The weld probe on our crawler nods on a cross axis between two fixed aluminium cheeks. This note is for the rod on that axis.

The cheeks' inner faces are 76 mm apart; each cheek is 8 mm thick and can be drilled. The probe's yoke has an 8 mm bore with a plastic bush pressed in at each end. The bushes will be bored to suit your rod. Each is 14.8 mm long and ends just short of its cheek. The probe swings 15 degrees each way.

Springs and a bump into a wall together put up to 150 N across the rod, half at each bush. At assembly the cheeks are already fixed, and the probe drops in between them from above with the rod in its bushes. Expect salt water and grit. 100 a year.

Since the probe drops in with its rod, nothing may stick out beyond the cheeks' faces. The rod is therefore just under 76 mm long and plain, with an M4 thread 9.2 mm deep in each end. Screws through the cheeks clamp it, and it stands still while the bushes turn. At the full 76 mm it would fill the gap exactly and have no room to drop in. So it is faced to between 75.90 and 75.95 mm, and drawn at the middle of that; the screws then draw the cheeks onto its ends.

At 6 mm the rod leaves 1 mm of metal round the thread and nearly 1 mm of wall in the bushes. Half the load, 75 N, acts about 7.6 mm from the cheek, over the threaded part. Taken as a tube of 6 by 4 mm, that section has a modulus of 17 mm³, which gives 34 MPa. That is far below the yield of stainless 316, chosen here for the salt water.

The screws need a light hand. Round the usual 4.5 mm hole, the rod's chamfered end bears on a ring of only 7 mm². At its usual 2 N m an M4 screw pulls about 2500 N, which is 360 MPa there, and the cheeks' 6061-T6 yields at about 275. So they are tightened to 1 N m, with threadlocker. That pull of 1250 N gives 180 MPa. At a friction of 0.15 it would hold 190 N, but drawing the cheeks in takes much of it. Taken as a strip 40 mm wide and 8 mm thick, held 28 mm from the rod, a cheek needs about 800 N to bend in by 0.05 mm, its share of the widest gap. The 450 N left holds only 68 N, just short of the 75 N at each end. A hard bump may then shift the rod by the 0.25 mm of play round each screw, until the screws carry it: 75 N on an M4 thread's 8.8 mm² is 9 MPa of shear, which they bear easily.

The rod is faced and tapped from bar and ground to size, because a smooth surface saves the bushes. Both ends have a 0.3 mm chamfer to enter them.

The part in build123d (millimetres):

```python
"""Pivot rod."""

import math
from dataclasses import dataclass
from build123d import *

SIDES = (1, -1)  # the rod's two ends, along Z
X = Vector(1, 0, 0)
Z = Vector(0, 0, 1)
PITCH = {2: 0.4, 2.5: 0.45, 3: 0.5, 4: 0.7, 5: 0.8}  # ISO metric coarse
CHEEK_X = 38
ROD_PLAY = 0.075  # room to drop in between the cheeks: 0.05 to 0.1, so the rod is faced to 75.90 to 75.95
PIVOT_D = 6


def at(point, way=Z, across=None):
    """A place whose Z points along way."""
    return Plane(origin=point, z_dir=way, x_dir=across).location


def chamfered(profile):
    """A turned profile's corners (r, z) or (r, z, chamfer) as plain points."""
    points = []
    for k, c in enumerate(profile):
        near = [profile[k - 1], profile[(k + 1) % len(profile)]] if len(c) > 2 else []
        points += [tuple(round(c[i] + (n[i] - c[i]) * c[2] / math.dist(n[:2], c[:2]), 4) for i in (0, 1)) for n in near] or [c]
    return points


def section(profile):
    """The half section that revolves about Z."""
    return Face(Wire.make_polygon([(r, 0, z) for r, z in chamfered(profile)]))


@dataclass(frozen=True)
class Drilling:
    """A hole that runs down Z from its mouth."""

    d: float
    depth: float
    through: bool = False
    pitch: float = 0  # tapped to depth
    fit: bool = False  # reamed or bored
    flat: bool = False  # flat floor
    sink: float = 0  # diameter of a cone at the mouth
    angle: float = 90  # that cone's
    counter: tuple = ()  # counterbore: diameter, depth
    slot: float = 0  # milled so much longer than wide, along X
    band: str = "H7"  # of a bored fit

    @property
    def core(self):
        return round(self.d - (0.2 if self.fit and not self.flat else self.pitch), 2)

    @property
    def drilled(self):
        return self.depth if self.through or self.flat else round(self.depth + 1.8 * self.pitch + 0.7 * self.fit, 1)

    def profile(self):
        r, core = self.d / 2, self.core / 2
        if self.counter:
            mouth = [(self.counter[0] / 2, 0), (self.counter[0] / 2, -self.counter[1]), (r, -self.counter[1])]
        else:
            mouth = [(self.sink / 2, 0), (r, (r - self.sink / 2) / math.tan(math.radians(self.angle / 2)))] if self.sink else [(r, 0)]
        pilot = [(core, -self.depth), (core, -self.drilled)] if self.drilled > self.depth else []
        point = 0 if self.through or self.flat else core / math.tan(math.radians(70))
        return [(0, 0), *mouth, (r, -self.depth), *pilot, (0, -self.drilled - point)]


def tapped(d, depth, through=False, pitch=0):
    return Drilling(d, depth, through, pitch or PITCH[d])


HOLE_TABLE = []  # each hole that is cut, with its place


def slot_room(hole):
    """What a slot and its lead-in take away."""
    with BuildPart() as room:
        for width, depth, taper in ((hole.d, hole.depth, 0), (hole.sink, (hole.sink - hole.d) / 2, 45)):
            with BuildSketch(Plane(origin=(0, 0, 0), x_dir=X, z_dir=-Z)):
                SlotCenterToCenter(hole.slot, width)
            extrude(amount=depth, taper=taper)
    return room.part


def drill(hole, places):
    """Cuts the hole at each place in the piece that is being built."""
    HOLE_TABLE.extend((hole, place) for place in places)
    room = slot_room(hole) if hole.slot else Solid.revolve(section(hole.profile()), 360, Axis.Z)
    with Locations(*places):
        add(room, mode=Mode.SUBTRACT)


def rod_profile(d, length, stock=0):
    return [(0, -length / 2), (d / 2 + stock, -length / 2, 0.3 + stock), (d / 2 + stock, length / 2, 0.3 + stock), (0, length / 2)]


profile = rod_profile(PIVOT_D, 2 * CHEEK_X - ROD_PLAY)

with BuildPart() as rod:
    revolve(section(profile), Axis.Z)
    drill(tapped(4, 9.2), [at((0, 0, s * profile[-1][1]), s * Z) for s in SIDES])

result = rod.part
```
